Two battery packs feed a 48 V vehicle, each through its own fuse. This conductor joins both fuses to the main isolator.

- Three M10 terminal studs in one upright line: isolator at 0, fuses at 65 and 105 mm above it.
- All three seats lie in one plane. Cases rise beside them: the isolator's 15 mm from the middle of its stud on one side of the line, the fuses' 18 mm from theirs on the other.
- The studs stand 23 mm above their seats. A nut 8.4 mm high goes on each, and one stud must also take a cable lug up to 4 mm thick.
- Current: 290 A at most in all, through the isolator's stud.
- One pack may be unplugged while the other drives.
- Sealed bay, up to 80 °C, with some condensation. The joints are undone in service.

Forty are needed a year.

Cables would need four heavy lugs within 105 mm. A flat bar does it with three holes, and since the seats share a plane it needs no bend.

It is laser-cut from copper, 25 mm wide, which clears the isolator's case by 2.5 mm, and 4.76 mm thick, so 119 mm2. At 290 A that is 2.4 A/mm2, and 4.4 across a hole, where 67 mm2 remain. The 65 mm between isolator and first fuse lose about 1 W. If 290 A lasts, that warms the bar by about 20 K, to some 100 °C in the hottest bay, which tinned copper bears.

The bar is 130 mm long, with 11 mm holes at 0, 65 and 105 mm. Their clearance on M10 takes up small errors in where the fuses and isolator sit. Bar, lug and nut together take about 17 mm of the 23 mm stud, so one nut clamps them all.

Tinning keeps the contact faces from tarnishing in damp air, also after the joints have been undone. Corners are rounded by 4 mm.

CAD program (FreeCAD, mm):

```python
"""Fuse busbar. From both main fuses to the isolator.

The isolator's stud, the brief's 0, is at z = 290 here. The line of studs is at x = 0, the seats are at y = 0, and the studs point to +y.
"""

import FreeCAD as App
import Part
from FreeCAD import Vector

T5 = 4.76
CLEAR = {3: 3.4, 4: 4.5, 5: 5.5, 6: 6.6, 8: 9, 10: 11, 12: 13.5, 16: 17, 20: 21}
FUSE_STUD = 40
POLE_STUD = 42
BUSBAR_X = -30  # the line of studs, counted from the vehicle's middle like x in MAIN_FUSES and ISOLATOR_AT; the bar itself is drawn about x = 0
BUSBAR_W = 25
MAIN_FUSES = [(BUSBAR_X - FUSE_STUD, z) for z in (395, 355)]  # x and z of each fuse's middle, one for each pack
ISOLATOR_AT = (BUSBAR_X + POLE_STUD, 290)


def busbar(*heights):
    """Tinned copper, 119 mm2, on M10 studs at those heights."""
    length = max(heights) - min(heights) + BUSBAR_W
    bar = Part.makeBox(BUSBAR_W, T5, length, Vector(-BUSBAR_W / 2, 0, min(heights) - BUSBAR_W / 2))
    bar = bar.makeFillet(4, [e for e in bar.Edges if abs(e.Length - T5) < 1e-6])
    holes = [Part.makeCylinder(CLEAR[10] / 2, T5 + 2, Vector(0, -1, z), Vector(0, 1, 0)) for z in heights]
    return bar.cut(holes)


result = busbar(ISOLATOR_AT[1], *[z for _, z in MAIN_FUSES])
Part.show(result)
```
